Please design the hinge block for a sprung wheel drive on an indoor robot. The drive's carrier swings 3° about a horizontal pin, 8 mm in diameter, whose axis runs fore and aft 29 mm above the chassis floor. The carrier's two ears stand 84 mm apart inside, and your block goes between them. Its floor plate starts 14 mm outboard of the pin's axis.

The pin turns in two bronze bushes, 8 × 12 × 20 mm, one flush with each end of the block. The chassis floor is 3 mm steel with two 5.5 mm holes directly below the axis, 28 mm either side of the middle, reached from underneath. The tyre runs 195 mm outboard of the pin and pushes fore or aft with up to 129 N. We need 80 a year.

The sideways lever of the tyre is what loads this block. 129 N at 195 mm is 25 N m, and the bushes' centres lie 63.4 mm apart, so each takes about 400 N. Over 8 × 20 mm of bush that is 2.5 MPa, which bronze carries easily at 3° of swing.

I saw the block from 20 × 40 mm aluminium flat bar, 83.4 mm long. That leaves 0.6 mm of total play between the ears, and 10 mm either side of the axis stays inside the 14 mm available. One reamed bore of 11.98 mm runs right through, so both bushes press in and line up without a second setting. It leaves 4 mm of wall at the sides and 5 mm on top.

Two M5 threads, 12 mm deep, come up from the bottom face at ±28 mm. Their drilled ends stop more than 8 mm below the bore.

CAD program (build123d, mm):

```python
"""Pivot block."""

from collections import namedtuple
from build123d import *

Y = Vector(0, 1, 0)
Z = Vector(0, 0, 1)
PITCH = {2.5: 0.45, 3: 0.5, 4: 0.7, 5: 0.8, 6: 1, 8: 1.25, 10: 1.5}
CLEAR = {2.5: 2.9, 3: 3.4, 4: 4.5, 5: 5.5, 6: 6.6, 8: 9, 10: 11}
SINK = 2.24  # the head of ISO 10642, in diameters
Holes = namedtuple("Holes", "kind d points way depth through", defaults=[True])  # kind: drill, ream, tap, or sink for a countersunk screw of that size; they start at points and run along way


def grid(xs, ys, zs):
    return [Vector(x, y, z) for x in xs for y in ys for z in zs]


def pm(size, middle=0):
    return middle - size, middle + size


FLOOR_Z = 33
CRADLE_W = 84
PIVOT_Z = 62
PIVOT_BLOCK = (20, CRADLE_W - 0.6, 40)
BUSH = (8, 12, 20)
UP = (Align.CENTER, Align.CENTER, Align.MIN)


def rod(point, way, d, length):
    return Solid.make_cylinder(d / 2, length, Plane(point, z_dir=way))


def cut(*solids):
    add(list(solids), mode=Mode.SUBTRACT)


def drill(points, way, d, depth):
    cut(*[rod(p, way, d, depth) for p in points])


def bore(*tables):
    """Machined holes. A blind thread is drilled three pitches deeper, and a blind reamed hole ends in the drill's point."""
    for h in tables:
        drill(h.points, h.way, CLEAR[h.d] if h.kind == "sink" else h.d, h.depth)
        if h.kind == "sink":
            lead_in(h.points, h.way, h.d, (SINK - 1) * h.d / 2)
        if h.kind == "tap" and not h.through:
            drill(h.points, h.way, h.d - PITCH[h.d], h.depth + 3 * PITCH[h.d])
        if h.kind == "ream" and not h.through:
            cut(*[Solid.make_cone(h.d / 2 - 0.1, 0.1, 0.28 * h.d, Plane(p + h.way * h.depth, z_dir=h.way)) for p in h.points])


def lead_in(points, way, d, size=0.6):
    cut(*[Solid.make_cone(d / 2 + size, d / 2, size, Plane(p, z_dir=way)) for p in points])


BLOCK_SCREWS = grid([0], pm(28), [0])  # in the pivot block
PIVOT_H = PIVOT_Z - FLOOR_Z
PIVOT_HOLES = [Holes("ream", BUSH[1] - 0.02, [Vector(0, -PIVOT_BLOCK[1] / 2, PIVOT_H)], Y, PIVOT_BLOCK[1]), Holes("tap", 5, BLOCK_SCREWS, Z, 12, False)]

with BuildPart() as block:
    Box(*PIVOT_BLOCK, align=UP)
    bore(*PIVOT_HOLES)

result = block.part
```
